The electrical parts of a wall-mounted distribution board, about 9 kg with their carrier, are built up on this carrier at the bench and then lowered into the box. The datum is its upper face over the box's centre, in mm: the box's back lies 14 below, with M6 studs and spacers at (215, ±90) and (-275, ±90). M5 screws from above hold rail brackets at x = -230 and -62, y = ±111 and ±129, the main breaker's bracket at x = 22 and 152, y = ±69, bar supports at x = -248, -146 and -44, y = ±62, and terminal guards at x = 203.5 and 220, y = ±68; an M6 earth stud stands at (106, 100), and every bracket must be earthed through its seat. Dry indoor air, 1,200 a year.

Brackets are to be earthed through their seats, so I use galvanised DX51D and leave it unpainted. The sheet is 2 mm. In plain 2 mm an M5 screw gets only two and a half threads, so each of the 22 holes has a collar drawn 1.6 mm below the sheet: 3.6 mm, or four and a half threads. A turret punch makes holes and collars in one clamping, and no loose nuts are needed where nobody can reach them.

The pan is 520 x 300 mm, centred on the studs at x = -30, with 15 mm of sheet beyond each stud row. The long edges turn down 12 mm on the brake, which stiffens the pan between its studs and still leaves 2 mm to the box's back.

The stud holes are 8 mm for M6. That 2 mm of play lets the loaded pan drop over four studs at once.

The model, in CadQuery:

```python
"""Mounting pan. Origin: upper face, over the middle of the box."""

import cadquery as cq

PLATE, PLATE_R = 2, 2
PAN_L, PAN_W, PAN_X, PAN_FLANGE = 520, 300, -30, 12
PAN_STUD_PITCH, PAN_HOLE = (490, 180), 8
COLLAR_D, COLLAR_H = 5 + PLATE, 1.6  # drawn round each M5
RISER_SCREW_OUT = 14  # from a riser's web to the screws in its foot
RAIL_RISER_WEB = 14.5
RAIL_RISER_SCREW_PITCH = 18
MAIN_RISER_W = 110
MAIN_RISER_SCREW_PITCH = 130
RAIL_L = 250
RAIL_SLOT_PITCH = 25
RAIL_SCREW_PITCH = RAIL_L - RAIL_SLOT_PITCH
ROW_X, ROW_Y = -146, 120
MAIN_X = 87
MAIN_L = 165
MAIN_END = MAIN_X + MAIN_L / 2  # its supply face
SHIELD_L = 67
SHIELD_PLAY = 0.5
SHIELD_X = MAIN_END + SHIELD_PLAY
SHIELD_SCREW_PITCH = 136
SADDLE_L = SHIELD_PLAY + SHIELD_L
SADDLE_SCREW_IN = 17
SUPPORT_PITCH = 102
SUPPORT_SCREW_PITCH = 124
PAN_BOND_AT = (106, 100)
SIDES = (-1, 1)


def grid(pitch, centre=(0, 0)):
    """The four corners of a rectangular hole pattern."""
    return [(centre[0] + i * pitch[0] / 2, centre[1] + j * pitch[1] / 2) for i in SIDES for j in SIDES]


PAN_STUDS = grid(PAN_STUD_PITCH, (PAN_X, 0))
RAIL_RISER_FEET = (RAIL_SCREW_PITCH - 2 * (RAIL_RISER_WEB + RISER_SCREW_OUT), RAIL_RISER_SCREW_PITCH)
MAIN_RISER_FEET = (MAIN_RISER_SCREW_PITCH, MAIN_RISER_W + 2 * RISER_SCREW_OUT)
RISER_SCREWS = [p for s in SIDES for p in grid(RAIL_RISER_FEET, (ROW_X, s * ROW_Y))] + grid(MAIN_RISER_FEET, (MAIN_X, 0))
CLAMP_SCREWS = grid((2 * SUPPORT_PITCH, SUPPORT_SCREW_PITCH), (ROW_X, 0))
SUPPORT_SCREWS = [(ROW_X, s * SUPPORT_SCREW_PITCH / 2) for s in SIDES]
SHIELD_SCREWS = [(SHIELD_X + SHIELD_L / 2, s * SHIELD_SCREW_PITCH / 2) for s in SIDES]
SADDLE_SCREWS = [(MAIN_END + SADDLE_L - SADDLE_SCREW_IN, s * SHIELD_SCREW_PITCH / 2) for s in SIDES]
PAN_TAPPED = RISER_SCREWS + CLAMP_SCREWS + SUPPORT_SCREWS + SHIELD_SCREWS + SADDLE_SCREWS  # M5

inside = (
    cq.Workplane("XY", origin=(PAN_X, 0, -PLATE))
    .rect(PAN_L, PAN_W - 2 * PLATE)
    .extrude(PLATE - PAN_FLANGE)
    .edges("|X and >Z")
    .fillet(PLATE_R)
)
pan = (
    cq.Workplane("XY", origin=(PAN_X, 0, 0))
    .rect(PAN_L, PAN_W)
    .extrude(-PAN_FLANGE)
    .edges("|X and >Z")
    .fillet(PLATE_R + PLATE)
    .cut(inside)
)
collars = cq.Workplane("XY").pushPoints(PAN_TAPPED).circle(COLLAR_D / 2).extrude(-(PLATE + COLLAR_H))
pan = (
    pan.union(collars)
    .faces(">Z")
    .workplane(origin=(0, 0, 0))
    .pushPoints(PAN_STUDS)
    .hole(PAN_HOLE)
    .pushPoints(PAN_TAPPED)
    .hole(5)
    .pushPoints([PAN_BOND_AT])
    .hole(6)
)

result = pan
```
